- Side rail in the frame of a palm-sized brick-system toy car. Left and right use the same piece; 100,000 a year.
- Datum: the front pin's upright axis, x = 0, with x to the rear. Pins cross the rail at x = 0 and 72, on the right side also at x = 16. Builders expect further holes at 8 mm pitch.
- Pins: 4.7 mm shank with ribs to 4.95; collar 5.9 mm, reaching 0.7 mm from the joint plane; snap lip 5.3 mm, 7.25 mm from that plane. Joint planes are 8 mm apart. Some pins pass right through.
- Room: 8.2 mm in height. A roller moves 11.9 mm ahead of the front pin, a cross beam stands at x = 76.3, and a connector lies 4.3 mm inboard of the pin axes.
- Load: 15 N downwards, midway between the end pins. Indoor use by children.

The load sets the first check: 15 N in the middle of 72 mm gives 15 × 72 / 4 = 270 N·mm. The weakest section is through a hole, and the nearest one, 4 mm away, sees 240 N·mm. With a beam 7.4 mm wide and 7.8 mm high, its modulus is about 17.5 mm³, so the stress is 14 MPa. ABS bears some 40.

Ten holes would reach both end pins. I use eleven, with the spare one at the front; the beam is then 87.4 mm long and its front end stops 0.2 mm short of the roller. Each hole is 4.9 mm, with a 6.2 × 0.8 mm counterbore at both faces for collar or lip, so either face can be up.

At 100,000 a year it is injection moulded. The halves meet at mid height, with 0.6° of draft each way. Pockets 2.9 mm deep between the holes leave a 2 mm web and walls of about 1.2 mm round each hole, so no thick lump sinks as it cools.

CAD program (CadQuery, mm):

```python
"""Beam 11. The origin is the beam's middle, at mid height and 32 mm behind the front pin's axis; x runs to the rear."""

import math
import cadquery as cq

PITCH = 8
GAP = 0.1  # each piece ends this far inside its modules
BEAM_W, BEAM_T = 7.4, 7.8
HOLE_D, SINK_D, SINK_DEPTH = 4.9, 6.2, 0.8
LEAD_IN = 0.3  # chamfer at the mouth of each pin hole
EDGE_R = 0.25
DRAFT = 0.6  # on the moulded walls
SLOPE = math.tan(math.radians(DRAFT))
POCKET_W, POCKET_R, POCKET_DEPTH = 5, 3.7, 2.9


def turned(points):
    """A half section (radius, z), revolved."""
    return cq.Workplane("XZ").polyline(points).close().revolve(360, (0, 0, 0), (0, 1, 0))


def pin_hole(thickness=BEAM_T):
    land, top = thickness / 2 - SINK_DEPTH, thickness / 2 + GAP
    half = [
        (SINK_D / 2 + SLOPE, top),
        (SINK_D / 2 - SLOPE, land),
        (HOLE_D / 2 + LEAD_IN, land),
        (HOLE_D / 2 + land * SLOPE / 2, land - LEAD_IN),
    ]
    waist = (HOLE_D / 2 - land * SLOPE / 2, 0)
    return turned([(0, top), *half, waist, *[(r, -z) for r, z in half[::-1]], (0, -top)])


def web_pockets():
    """The waisted pockets between two holes of a beam."""
    base = cq.Workplane("XY", origin=(0, 0, -PITCH / 2))
    walls = base.rarray(PITCH, 1, 2, 1).circle(POCKET_R).extrude(POCKET_DEPTH + GAP, taper=-DRAFT)
    return (
        base.rect(PITCH / 2 - 1.5, POCKET_W)
        .extrude(POCKET_DEPTH + GAP, taper=DRAFT)
        .cut(walls)
        .mirror("XY", union=True)
    )


def in_row(tool, count):
    shape = tool.val()
    return cq.Workplane("XY").rarray(PITCH, 1, count, 1).eachpoint(lambda loc: shape.moved(loc))


holes = 11

beam = (
    cq.Workplane("XY")
    .slot2D((holes - 1) * PITCH + BEAM_W, BEAM_W)
    .extrude(BEAM_T / 2, taper=DRAFT)
    .mirror("XY", union=True)
    .faces("|Z")
    .edges()
    .fillet(EDGE_R)
    .cut(in_row(pin_hole(), holes))
    .cut(in_row(web_pockets(), holes - 1))
)

result = beam
```
